A folding arm on a rubbish-gathering boat has pairs of link bars, one bar under the mesh panel and one above. Each pair needs an upright pivot that ties the two bars together and turns in the panel.

Heights from the middle of the lower bar:
- Upper bar's middle at 359. Both bars are 12 thick, with a 14 mm bore and a 5 mm cross hole at mid-thickness for a spring pin.
- The panel's plastic bushes, 14 mm bore, lie from 9 to 29 and from 329 to 349.

Each bar can pull sideways with 300 N when the arm's tip hits a wall. The pivot turns slowly through 120°, its lower end always in fresh or salt water, and nobody will grease it. It has to go in endwise through bars and bushes. Six per boat, 360 a year.

Plastic bushes without grease want a smooth shaft that does not rust, so this is 316 bar, ground to 13.95 mm and blackened. The 14 mm bores set the diameter; it need not be larger. A 300 N pull acts at most 20 mm from the middle of the nearest bush: 6 N m, or about 23 MPa in the full section.

The rod has one diameter from end to end, because it must pass through both bars and both bushes. Only 0.8 mm chamfers at the ends lead it in.

Two 5 mm cross holes, 359 apart, take the spring pins that fix it to the bars. They lie in the bars and not in the bushes, so the running surfaces stay whole and the bending is small where the rod is weakened. With 10 mm standing out beyond each bar it is 391 long.

CAD program (OpenSCAD, mm):

```openscad
// Link rod. z = 0 is its lower end, 16 below the middle of the lower bar. PANEL_BOTTOM, PANEL_TOP, LINK_Z and ROD_BOTTOM are heights on the boat.

$fn = 96;

PANEL_BOTTOM = 240;
PANEL_TOP = 580;
ROD_D = 14;
FLANGE_T = 3;
LINK_T = 12;
ROD_PROUD = 10;
LINK_PIN_D = 5;
WELD_PLAY = 1;  // further end play across a weldment
LINK_Z = [PANEL_BOTTOM - FLANGE_T - LINK_T / 2, PANEL_TOP + FLANGE_T + WELD_PLAY + LINK_T / 2];
eps = 0.1;

module round_bar(d, length, edge = 0.8) {
    rotate_extrude()
        polygon([
            [0, 0], [d / 2 - edge, 0], [d / 2, edge],
            [d / 2, length - edge], [d / 2 - edge, length], [0, length]
        ]);
}

ROD_BOTTOM = LINK_Z[0] - LINK_T / 2 - ROD_PROUD;
pins = LINK_Z;

difference() {
    round_bar(ROD_D - 0.05, LINK_Z[1] + LINK_T / 2 + ROD_PROUD - ROD_BOTTOM);
    for (z = pins)
        translate([0, 0, z - ROD_BOTTOM])
            rotate([90, 0, 0])
                cylinder(d = LINK_PIN_D, h = ROD_D + 2 * eps, center = true);
}
```
